The battery door of a small flying car is kept shut by a turning latch under the belly, worked with a fingernail. Make it click when shut and stay put when open. Volume: 100,000 a year.

Origin: pivot, on the belly's outer face; y toward the door, z up into the body, mm.

The door's edge is at y 5, its face level with the belly, and it pushes down with 0.35 N. The pivot hole is 3.15 across. Above it, up to z 3.8, is a 4.25 mm seat for an O-ring, 3 × 0.8. A washer-head screw, 1.4 × 4, comes from above.

Shut points to +y; open is 90° on, toward −x. Stops 1.6 across stand at (3.05, 3.3) and (−6, −3.05). The belly is 0.75 thick and has an arc slot, radii 3.05 to 5.8, from −y to +x. A nub on its outer side, 18° along, leaves radius 5.25 free.

The tongue reaches 8.2 mm from the pivot, so 3.2 mm of it lies under the door. It is 1.2 mm thick and 4.4 mm wide, and its sides meet the two stops 90° apart. A 1 mm rib along it gives the fingernail a hold.

The click comes from a 2 mm peg in the slot. Its outer side runs at radius 5.6, so it must spring in by 0.35 mm to pass the nub. It therefore stands on a curved finger, 1.3 mm wide and about 8.4 mm long. As a straight beam that bends with 3 × 1.3 × 0.35 / (2 × 8.4²) = 1% strain, which ABS takes again and again. The finger lies 0.2 mm clear of the belly.

The 3 mm hub stands 0.2 mm higher than its seat. The screw's washer bears on the hub and turns with it, so it doesn't work loose. The O-ring round the hub adds the friction that holds the latch open.

The whole latch is one ABS moulding.

CAD program (build123d, mm):

```python
"""Latch."""

import math
from build123d import *

PLATE = 1
DRAFT = 1
SLIM_DRAFT = 0.6
PILOT = 1.1
PILOT_DEEP = 4.5
LATCH_T = 1.2
LATCH_HUB = 4
LATCH_PEG_R = 4.6
LATCH_PEG_D = 2
TONGUE_R = 2.2
TONGUE_L = 6
RING_D = 3
FINGER_W, FINGER_T, FINGER_GAP, FINGER_ARC = 1.3, 2.8, 0.2, 105  # its peg stands on a springy finger, and clicks past a nub in the slot when it shuts
CUT = Mode.SUBTRACT


def lean(height, draft=DRAFT):
    return abs(height) * math.tan(math.radians(draft))


def peg(places, d, free, root, mode=Mode.ADD, draft=DRAFT, lead=0):
    """Round bosses or cored holes along z: d across at height free, and wider toward root. lead chamfers a boss's free end or a hole's mouth."""
    way, r0, r1 = math.copysign(1, root - free), d / 2, d / 2 + lean(root - free, draft)
    start = [(r0 - lead, free), (r0, free + way * lead)] if lead and mode == Mode.ADD else [(r0, free)]
    end = [(r1, root - way * lead), (r1 + lead, root)] if lead and mode == CUT else [(r1, root)]
    turned([(0, free), *start, *end, (0, root)], places, mode)


def turned(outline, places=((0, 0),), mode=Mode.ADD):
    """Bodies of revolution about upright axes, from an outline of (radius, z)."""
    body = Solid.revolve(Face(Wire.make_polygon([(r, 0, z) for r, z in outline])), 360, Axis.Z)
    add([body.moved(p if isinstance(p, Location) else Pos(p[0], p[1], 0)) for p in places], mode=mode)


def drafted(sketch, root, free, mode=Mode.ADD, draft=DRAFT):
    """Extrudes a sketch from height root to height free, narrowing on the way."""
    faces = [face.moved(Pos(0, 0, root)) for face in sketch.faces()]
    extrude([face if face.normal_at().Z * (free - root) > 0 else -face for face in faces], amount=abs(free - root), taper=draft, mode=mode)


def block(xs, ys, free, root, mode=Mode.ADD, draft=DRAFT, r=0):
    """A rib, pad or pocket that spans xs and ys at height free, and is wider toward root."""
    more = lean(root - free, draft)
    size = (abs(xs[1] - xs[0]) + 2 * more, abs(ys[1] - ys[0]) + 2 * more)
    with BuildSketch() as plan, Locations((sum(xs) / 2, sum(ys) / 2)):
        RectangleRounded(*size, r + more) if r else Rectangle(*size)
    drafted(plan.sketch, root, free, mode, draft)


def about(middle, size):
    return middle - size / 2, middle + size / 2


def twin(a, ra, b, rb):
    """Two circles and what lies between their tangents."""
    way, side = math.atan2(b[1] - a[1], b[0] - a[0]), math.acos((ra - rb) / math.dist(a, b))
    on = lambda c, r, t: (c[0] + r * math.cos(way + t), c[1] + r * math.sin(way + t))
    with BuildSketch() as plan:
        with BuildLine():
            ThreePointArc(on(a, ra, side), on(a, ra, math.pi), on(a, ra, -side))
            Line(on(a, ra, -side), on(b, rb, -side))
            ThreePointArc(on(b, rb, -side), on(b, rb, 0), on(b, rb, side))
            Line(on(b, rb, side), on(a, ra, side))
        make_face()
    return plan.sketch


root = Vector(0, -LATCH_PEG_R).rotate(Axis.Z, -FINGER_ARC)
with BuildSketch() as finger:
    SlotArc(Edge.make_circle(LATCH_PEG_R, start_angle=270 - FINGER_ARC, end_angle=270), FINGER_W)
    add(twin((0, 0), 1.3, (root.X, root.Y), 0.9))
    with Locations((0, -LATCH_PEG_R)):
        Circle(LATCH_PEG_D / 2)
with BuildPart() as latch:
    drafted(twin((0, 0), TONGUE_R, (0, TONGUE_L), TONGUE_R), 0, -LATCH_T, draft=0)
    drafted(finger.sketch, -FINGER_GAP, -FINGER_T, draft=0)
    block(about(0, PLATE), (0, 7), -FINGER_T, -LATCH_T)
    peg([(0, 0)], RING_D, LATCH_HUB, 0, draft=SLIM_DRAFT, lead=0.15)  # the screw seats on this hub, and turns with it
    peg([(0, -LATCH_PEG_R)], LATCH_PEG_D, 1.3, -FINGER_GAP, draft=0, lead=0.2)
    peg([(0, 0)], PILOT - 0.05, LATCH_HUB - PILOT_DEEP, LATCH_HUB, CUT, SLIM_DRAFT, 0.15)

result = latch.part
```
